The core of an eight-pole motor's rotor is stacked from these sheets, in two packs of 27 mm.

- Shaft seat: 45 mm, knurled to 45.05 mm so that the core is a press fit, with a key 14 mm wide that stands 3.5 mm out of it.
- Magnets: eight to a pack, glued on. Inner radius 53 mm, 39° wide, 4 mm thick, 1.6 mm at the edges. They need a positive stop sideways.
- The stator has twelve slots, so the magnets' pull ripples every 15°. The two packs' magnets must stand 7.5° apart to cancel it, on one straight key.
- Balancing needs pockets for putty, open at both ends of the core.
- Speed up to 4,000 rpm, peak torque 54 N m.
- 648,000 sheets a year, and one shape for both packs.

One shape for two angles is solved by the keyway: it lies 3.75° off the middle of a pole. Turn the second pack over, and its magnets stand 7.5° from the first pack's on the same key.

The sheet is stamped from 0.5 mm M400-50A with bonding varnish, which bakes each pack into a solid piece. Magnets sit on a 106 mm circle. Between them stand eight ridges, 5.2 mm wide and 0.8 mm high. They fill the 5.5 mm gaps almost fully and stop the magnets sliding round, yet stay lower than the magnets' edges.

Eight 12 mm holes on a 74 mm circle serve as putty pockets and take weight out of the rotor. They lie under the middle of each pole, where little flux runs, and leave 10 mm of steel below the magnets. The keyway is 0.4 mm deeper than the key stands.

The part in FreeCAD (millimetres):

```python
"""Rotor lamination."""

import math
import FreeCAD as App
import Part
from FreeCAD import Vector

SHEET = 0.5
CORE_SEAT_D = 45
ROTOR_KEY = (14, 9, 56, 5.5, -64)
POLES = 8
CORE_D = 106
CORE_HOLE, CORE_HOLE_CIRCLE = 12, 74
RIDGE_W, RIDGE_H = 5.2, 0.8
STAGGER = 7.5  # the keyway lies half of this off a pole, and the rear pack is turned over
CORE_KEYWAY_W, CORE_KEYWAY_DEPTH = ROTOR_KEY[0] + 0.05, 3.9


def polar(radius, degrees):
    return Vector(radius * math.cos(math.radians(degrees)), radius * math.sin(math.radians(degrees)), 0)


def bar(start, end, width, radius, degrees):
    """A bar as thick as the sheet, along x with its outer corners rounded, then turned about z."""
    box = Part.makeBox(end - start, width, SHEET, Vector(start, -width / 2, 0))
    corners = [e for e in box.Edges
               if abs(e.CenterOfMass.x - end) < 1e-4 and abs(e.CenterOfMass.z - SHEET / 2) < 1e-4]
    return box.makeFillet(radius, corners).rotated(Vector(0, 0, 0), Vector(0, 0, 1), degrees)


def ridge(degrees):
    """The ridge that stands between two magnets."""
    return bar(CORE_D / 2 - 2, CORE_D / 2 + RIDGE_H, RIDGE_W, 0.3, degrees)


def keyway(radius):
    """The keyway in the sheet's bore."""
    return bar(CORE_SEAT_D / 2 - 4, CORE_SEAT_D / 2 + CORE_KEYWAY_DEPTH, CORE_KEYWAY_W, radius, 90 + STAGGER / 2)


CORE_HOLES = [polar(CORE_HOLE_CIRCLE / 2, 360 / POLES * k) for k in range(POLES)]

sheet = Part.makeCylinder(CORE_D / 2, SHEET)
sheet = sheet.multiFuse([ridge(180 / POLES + 360 / POLES * k) for k in range(POLES)]).removeSplitter()
sheet = sheet.cut(Part.makeCylinder(CORE_SEAT_D / 2, SHEET))
sheet = sheet.cut(keyway(0.3))
for hole in CORE_HOLES:  # under the middle of each pole, where little flux runs
    sheet = sheet.cut(Part.makeCylinder(CORE_HOLE / 2, SHEET, hole))

result = sheet.removeSplitter()
Part.show(result)
```
